A drawer with six AA cells needs a housing that also carries the controller of a toy robot. Take the middle of four M4 screws as datum, on the deck that the housing stands on (y rearward, z up, mm): the screws pass at x = ±32, y = ±48, are 42 long, and must also go through 9.8 of controller and 2 of deck. The drawer enters from the rear. It is 54.9 wide and 17.6 high at its front end, y = -49.5, and 56.8 by 19.5 at y = 50, centred on z = 11.25. Its latch has a barb 14 wide and 1.2 deep that catches downward at y = 46, and its floor has a slot at x = 20, 1.7 wide at y = 50 and wider toward the front. An upturned drawer must not go in. Yearly need: 20,000.

The drawer's taper decides the process: a long slide can form the whole pocket in one pull, so the box is one ABS moulding, parted at half height. The pocket opens by 0.55 degrees a side and leaves 0.25 mm round the drawer. Floor and roof thin from 2.2 mm at the closed end to about 1.2 mm at the mouth.

At 22.5 mm high, the box leaves the 42 mm screws 7.7 mm beyond the deck. The screws run in posts with 4.4 mm holes outside the pocket, so clamping loads the posts and not the roof. Four short ribs on each side and a belt at half height stiffen the side walls.

A 15 mm wide slot through the floor catches the latch at y = 46. A rail 2.8 mm high on the pocket's floor runs in the drawer's slot. Turned over, the drawer has its slot elsewhere and stops against the rail.

CAD program (CadQuery, mm):

```python
"""Battery box."""

import math
import cadquery as cq

GRID = 8
DRAFT = 1
SIDES = (1, -1)  # left, right
STACK_SCREW_X = 4 * GRID
STACK_SCREW_Y = 6 * GRID
STACK_HOLE = 4.4
STACK_SCREWS = [(s * STACK_SCREW_X, t * STACK_SCREW_Y) for t in SIDES for s in SIDES]
BOX_H, BOX_HALF, BOX_POST_R, BOX_MOUTH_Y = 22.5, 30.4, 4, 50
BOX_RIB_X, BOX_RIB_T, BOX_RIB_YS = 32, 1.5, [-17 + 2 * GRID * k for k in range(4)]
POCKET_FRONT, POCKET_HALF, POCKET_FLOOR, POCKET_DRAFT = -50, 27.7, 2.2, 0.55  # at its closed end; the roof is as thick as the floor
KEY_X, KEY_W, KEY_H = 20, 1.2, 2.8  # a rail on the pocket's floor, at the mouth; it keeps an upturned drawer out
LATCH_Y = 46
LATCH_W = 16


def tan(degrees):
    return math.tan(math.radians(degrees))


def both_sides(corners):
    """Completes the +x half of an outline."""
    return corners + [(-x, *rest) for x, *rest in reversed(corners)]


def grid(xs, ys):
    return [(x, y) for x in xs for y in ys]


def taper_at(y):
    """Half width and floor thickness of the box's pocket at y."""
    growth = (y - POCKET_FRONT) * tan(POCKET_DRAFT)
    return POCKET_HALF + growth, POCKET_FLOOR - growth


def tunnel(sections):
    """A straight loft along y through (y, half width below, half width above, floor, roof)."""
    wires = [
        cq.Wire.makePolygon([cq.Vector(*p) for p in both_sides([(below, y, floor), (above, y, roof)])], close=True)
        for y, below, above, floor, roof in sections
    ]
    return cq.Workplane(obj=cq.Solid.makeLoft(wires))


def key_rail(end):
    """The rail that runs in a slot of the drawer's floor; it grows toward the pocket's closed end."""
    sections = [(y, KEY_W / 2 + (BOX_MOUTH_Y - y) * tan(POCKET_DRAFT), taper_at(y)[1] + KEY_H) for y in (POCKET_FRONT, end)]
    return tunnel([(y, half + 0.1, half, 0, top) for y, half, top in sections]).translate((KEY_X, 0, 0))


def box_pocket(end=BOX_MOUTH_Y + 5):
    pocket = tunnel([(y, half, half, floor, BOX_H - floor) for y in (POCKET_FRONT, end) for half, floor in [taper_at(y)]])
    return pocket.cut(key_rail(BOX_MOUTH_Y))


middle, outer, front = (0, 0, BOX_H / 2), STACK_SCREW_X + BOX_POST_R, -STACK_SCREW_Y - BOX_POST_R
corners = both_sides([(outer, front), (outer, front + 7), (BOX_HALF, front + 16), (BOX_HALF, BOX_MOUTH_Y)])
outline = (
    cq.Sketch()
    .polygon(corners + corners[:1])
    .vertices("not (<Y or >Y)")
    .fillet(4)
    .reset()
    .vertices("<Y")
    .fillet(BOX_POST_R - 0.5)
    .reset()
)

box = (
    cq.Workplane("XY", origin=middle)
    .placeSketch(outline)
    .extrude(BOX_H / 2, both=True, taper=DRAFT)
    .pushPoints(STACK_SCREWS[:2])
    .circle(BOX_POST_R)
    .extrude(BOX_H / 2, both=True, taper=DRAFT)
    .pushPoints(grid((BOX_RIB_X - 1.5, 1.5 - BOX_RIB_X), BOX_RIB_YS))
    .rect(3, BOX_RIB_T)
    .extrude(BOX_H / 2, both=True, taper=DRAFT)
    .union(cq.Workplane("XY", origin=middle).box(2 * BOX_RIB_X - 0.4, 2 * STACK_SCREW_Y - 2, 2))
    .cut(box_pocket())
    .pushPoints(STACK_SCREWS)
    .circle(STACK_HOLE / 2)
    .cutBlind(BOX_H / 2, both=True, taper=-0.6)
    .pushPoints([(s * (BOX_HALF + 0.3), front + 10.5) for s in SIDES])
    .circle(1.5)  # cores the front posts out
    .cutBlind(BOX_H / 2, both=True, taper=-0.6)
    .cut(cq.Workplane("XY", origin=(0, LATCH_Y + 0.05 - 4.2 / 2, 0)).box(LATCH_W - 1, 4.2, 6))  # takes the drawer's latch
)

result = box
```
